Lights under a camera drone's arms show the pilot which way it points. Each needs a lens. Datum: r outward from the craft's centre along the arm, heights from the ground, mm.
- Arm: an upright oval collar, open 45.3 x 18.3, centred at r 114, with its top edge at 123, inside the arm. The arm's underside is at 116.5 there and rises outward at about 7°.
- Light strip: 41 x 8, white lamps facing down, stuck on the lens at 124.2.
- The light should spread to the sides as well as down, without showing single lamps as hard points.
- The lens goes in from inside the arm, and must not drop out if its bond fails.
- It meets grass at landings.
- Quantity: 120,000 a year.

PC passes light and survives knocks, so the lens is moulded in it, in a milky grade that scatters light, with a wall of about 1.2 mm.

An oval of 45 x 18 mm leaves 0.15 mm of play in the collar. Two tabs, 8 mm wide and 1.2 thick, reach 1.2 mm past its sides and rest on the collar's top edge at 123. The lens therefore hangs from the arm and can't fall through, and its top comes to 124.2, where the strip's corners rest.

Below the arm it bulges into a dome 6.3 mm deep, which sends light sideways. The dome is tilted by 6.5° to follow the arm, and stands about 5.5 mm proud. Staggered round beads, 0.35 mm high, are spread over most of it and scatter the lamps' images. They cover less than half of its surface, and clear PC would still show the lamps between them; there the milky grade blurs them. The collar part stands upright and the hollow is open above, so the lens comes out of a plain two-plate tool.

CAD program (FreeCAD, mm):

```python
"""Light lens."""

import math
import FreeCAD as App
import Part
from FreeCAD import Vector

LENS_X, LENS_LENGTH, LENS_WIDTH, LENS_DEPTH, LENS_Z, LENS_TILT = 114, 45, 18, 6.3, 117.6, 6.5
LENS_WALL = 1.2
LENS_SEAT = 123
LENS_TAB = 1.2


def ellipse(centre, x_dir, x_radius, y_radius):
    edge = Part.Ellipse(centre + x_dir * x_radius, centre + Vector(0, y_radius, 0), centre).toShape()
    return Part.Wire([edge])


def lens_form(wall=0.0):
    """A light lens in its place along the arm: a tilted dome under an upright collar."""
    top, wires = LENS_SEAT + LENS_TAB, []
    length, width = LENS_LENGTH / 2 - 1.3 * wall, LENS_WIDTH / 2 - wall
    slope = App.Rotation(Vector(0, 1, 0), -LENS_TILT).multVec(Vector(1, 0, 0))
    for drop, size in ((0, 0.985), (0.3, 0.945), (0.56, 0.83), (0.78, 0.63), (0.93, 0.37), (0.995, 0.1)):
        centre = Vector(LENS_X, 0, LENS_Z - drop * (LENS_DEPTH - wall))
        wires.append(ellipse(centre, slope, size * length, size * width))
    rim = ellipse(Vector(LENS_X, 0, top + bool(wall)), Vector(1, 0, 0), length, width)
    collar = Part.makeLoft([wires[0], rim], True, True)
    dome = Part.makeLoft(wires, True, False, False, 8)
    # leave out the two faces where the collar meets the dome
    faces = [f for s in (collar, dome) for f in s.Faces
             if not (isinstance(f.Surface, Part.Plane) and abs(f.CenterOfMass.z - LENS_Z) < 0.1)]
    skin = Part.makeCompound(faces)
    skin.sewShape()
    return Part.makeSolid(skin.Shells[0])


def lens_outside():
    lens = App.Placement(Vector(LENS_X, 0, LENS_Z), App.Rotation(Vector(0, 1, 0), -LENS_TILT))
    turn = App.Rotation(Vector(1, 0, 0), 90) * App.Rotation(Vector(0, 0, 1), 90)
    beads = []
    for i in range(-5, 6):
        for j in (-1, 0, 1) if i % 2 == 0 else (-1.5, -0.5, 0.5, 1.5):
            x, y = 3.2 * i, 4.2 * j
            sink = 1 - (2 * x / LENS_LENGTH) ** 2 - (2 * y / LENS_WIDTH) ** 2
            if sink > 0.3:
                normal = Vector(4 * x / LENS_LENGTH**2, 4 * y / LENS_WIDTH**2, -math.sqrt(sink) / LENS_DEPTH)
                normal.normalize()
                centre = Vector(x, y, -LENS_DEPTH * math.sqrt(sink)) - normal * 2.2
                bead = Part.makeSphere(2.55)
                bead.Placement = lens * App.Placement(centre, turn)
                beads.append(bead)
    part = lens_form().multiFuse(beads).removeSplitter()
    # two tabs
    width = LENS_WIDTH + 2 * LENS_TAB
    tabs = Part.makeBox(8, width, LENS_TAB, Vector(LENS_X - 4, -width / 2, LENS_SEAT))
    return part.fuse(tabs).removeSplitter()


result = lens_outside().cut(lens_form(LENS_WALL)).removeSplitter()
Part.show(result)
```
